Design the front of an office printer's paper drawer; it must also keep the drawer shut, yet release at a pull below 50 N. Measure forward from the frame's steel front plate, across from the edge of the grip at its left, and up from the top of the front below. The visible face is at 61.5 forward. A fixed strip begins at 414.5 across and the next front at 114.5 up. The drawer box's front wall stands 30.5 forward at its rim, 92.5 up, and leans back 0.6 degrees toward its foot. It has 4.5 mm holes at 26.5 and 376.5 across, 40.5 and 77.5 up, for screws from inside. The box passes through a window in the steel plate whose top edge is 96.5 up; above that the steel is plain around the middle of the drawer. Two per printer make 24,000 a year.

I mould it in grey PC-ABS V0 as an open-backed shell, 413 x 111.5 mm with a 2.5 mm wall, 1 degree of draft and edges rounded to 1 mm. That leaves 0.5 mm to the grip and 1 mm to the strip.

Four 7 mm bosses meet the box's front wall. Because that wall leans, the lower pair is about 0.4 mm longer, so all four seat together and the face stays upright.

A magnet holds the drawer shut, with no latch to work or wear. It is 10 mm across, glued into the end of a 59 mm boss that reaches back over the box's rim to the steel plate. Its centre is 5 mm above the window's edge, so its whole face lies on steel, and the boss still clears the rim by about 2 mm. The boss is cored and drafted 0.6 degrees. An upright slit, 3 x 47 mm, pierces the face near the right.

The part in CadQuery (millimetres):

```python
"""Cassette fascia.

X runs across, Y up and Z forward, from the printer's front left corner on the floor.
The brief's datum lies at X 123.5, Y 423.5, Z -34.5.
"""

from math import radians, tan
import cadquery as cq

WALL = 2.5
DRAFT = 1
DEEP_DRAFT = 0.6
SHEET = 1.5
BOSS = 7
PILOT = 2.8
SEAM = 1
DECK_TOP = 424
CASSETTE_PITCH = 113
REAR_PLATE = -461
SPAN = 425
FRONT_PLATE = REAR_PLATE + SPAN
FRAME_FACE = FRONT_PLATE + SHEET
FACE = 27
FRONTS_BACK = 0.5
FASCIA_Y = 124
STRIP_Y = 538
SLIT = (3, 47)
MAGNET_D, MAGNET_H = 10, 3
TUB_X = (-458, -4)
CASSETTE = dict(rows=(15, 52), holes=(-159, 191))
DRAWER = (CASSETTE, 309, 516)  # kind, middle, rim


def cone(d, at, z, draft=DEEP_DRAFT):
    """d across at z[0], widening toward z[1]."""
    h = z[1] - z[0]
    return cq.Workplane(obj=cq.Solid.makeCone(d / 2, d / 2 + h * tan(radians(draft)), h, cq.Vector(*at, z[0])))


CASSETTE_FRONT_Z = (DECK_TOP + SEAM, DECK_TOP + CASSETTE_PITCH - SEAM / 2)
CASSETTE_FRONT = ((FASCIA_Y, STRIP_Y - SEAM), CASSETTE_FRONT_Z)
DRAWER_MAGNET = (300, 525)
SLIT_AT = (490, 465)


def front_screws(drawer):
    """(y across, z up, x forward to the drawer box's drafted front wall)"""
    kind, y, rim = drawer
    return [(y + hole, rim - row, TUB_X[1] - row * tan(radians(DEEP_DRAFT))) for hole in kind["holes"] for row in kind["rows"]]


(u0, u1), (v0, v1) = CASSETTE_FRONT
width, height = u1 - u0, v1 - v0
base = cq.Workplane("XY", origin=((u0 + u1) / 2, (v0 + v1) / 2, FRONTS_BACK))
root = FACE - WALL

# drafted shell, rounded at the face
fascia = base.rect(width, height).extrude(FACE - FRONTS_BACK, taper=DRAFT).faces(">Z").edges().fillet(1)
room = base.rect(width - 2 * WALL, height - 2 * WALL).extrude(root - FRONTS_BACK, taper=DRAFT)
fascia = fascia.cut(room)

# screw bosses
for y, z, x in front_screws(DRAWER):
    end = x + 0.03
    fascia = fascia.union(cone(BOSS, (y, z), (end, root)))
    fascia = fascia.cut(cone(PILOT, (y, z), (end, root), -DEEP_DRAFT))

# magnet boss: reaches the steel on which its magnet holds
fascia = fascia.union(cone(MAGNET_D + 3, DRAWER_MAGNET, (FRAME_FACE, root)))
fascia = fascia.cut(cone(MAGNET_D - 1, DRAWER_MAGNET, (FRAME_FACE, root), -DEEP_DRAFT))
pocket = cq.Workplane("XY", origin=(*DRAWER_MAGNET, FRAME_FACE)).circle((MAGNET_D + 0.1) / 2).extrude(MAGNET_H)
fascia = fascia.cut(pocket)

# slit
slit = cq.Workplane("XY", origin=(*SLIT_AT, root)).rect(*SLIT).extrude(WALL).edges("|Z").fillet(1)
result = fascia.cut(slit)
```
